Four 5 mm cables climb from a cart's base to a stage that rises 200 mm. They need a guard that travels with the stage and stays in the deck's opening at every height, with only a narrow gap round it.

Datum: the underside of the stage plate, the cart's centre plane, and the lifting column's axis. The plate has two M4 threads 200 mm behind the axis, 40 mm to either side. The cables pass through it in a slot 162 to 184 mm behind the axis. The column's rear face is at 88.5 mm.

The deck is 4 mm thick. Its opening runs from 117 to 191 mm behind the axis and 75 mm to either side. With the stage down, the deck's top lies 149 mm below the datum, and there is free room to 420 mm below. Make 30 a year. The only load is the cables' own weight.

The guard has to slide through the deck, so it is a straight channel: 2 mm aluminium 5052-H32, laser cut and bent.

It is 144 mm wide and 68 mm deep, which leaves 3 mm all round in the deck's opening. It is open toward the column, so the fitter can lay the cables in. The column stands 31 mm or more away and shields that side only partly.

Length follows from the stroke. With the stage up, the deck's top is 349 mm below the plate. The channel reaches 357 mm down, so its foot never leaves the opening. With the stage down it still ends above the 420 mm limit.

At the top, the back wall rises as a tab 110 mm wide and bends rearward into a 22 mm flange with two screw holes. The channel's sides stop 7 mm below the plate, clear of that bend.

CAD program (FreeCAD, mm):

```python
"""Duct, drawn with the stage down. x points rearward, y = 0 is the cart's centre plane and z is up from the floor: the column's axis is at x = -50, the stage plate's underside at z = 602."""

import FreeCAD as App
import Part
from FreeCAD import Vector

SHEET = 2  # thickness
SHEET_R = 2
CLEARANCE = 4.5  # M4

LIFT_TOP = 602
DUCT_X, DUCT_Y, DUCT_FOOT = (70, 138), 72, 245
DUCT_SCREWS = [Vector(DUCT_X[1] + 12, y, LIFT_TOP - SHEET) for y in (-40, 40)]


def block(xs, ys, zs, r=0, middles=()):
    """A box between limits, with the edges that have these middles rounded."""
    box = Part.makeBox(xs[1] - xs[0], ys[1] - ys[0], zs[1] - zs[0], Vector(xs[0], ys[0], zs[0]))
    if not r:
        return box
    edges = [e for e in box.Edges if any(e.CenterOfMass.distanceToPoint(m) < 0.001 for m in middles)]
    return box.makeFillet(r, edges)


top, back = LIFT_TOP - SHEET_R - SHEET, DUCT_X[1]
inside = back - SHEET

# Channel, open to the front
z0, z1 = DUCT_FOOT, top - 3
middle = (z0 + z1) / 2
outer = block((DUCT_X[0], back), (-DUCT_Y, DUCT_Y), (z0, z1), SHEET_R + SHEET,
              [Vector(back, y, middle) for y in (-DUCT_Y, DUCT_Y)])
w = DUCT_Y - SHEET
inner = block((DUCT_X[0] - 1, inside), (-w, w), (z0 - 1, z1 + 1), SHEET_R,
              [Vector(inside, y, middle) for y in (-w, w)])
channel = outer.cut(inner)

# Back, up to the flange
web = block((inside, back), (-55, 55), (DUCT_FOOT, top))

# Flange, bent rearward under the stage plate
outer = block((inside, inside + 22), (-55, 55), (top - 1, LIFT_TOP), SHEET_R + SHEET,
              [Vector(inside, 0, LIFT_TOP)])
inner = block((back, inside + 23), (-56, 56), (top - 2, LIFT_TOP - SHEET), SHEET_R,
              [Vector(back, 0, LIFT_TOP - SHEET)])
flange = outer.cut(inner)

duct = channel.multiFuse([web, flange]).removeSplitter()

# Clearance holes for the screws
for p in DUCT_SCREWS:
    duct = duct.cut(Part.makeCylinder(CLEARANCE / 2, SHEET + 2, p - Vector(0, 0, 1)))

result = duct
Part.show(result)
```
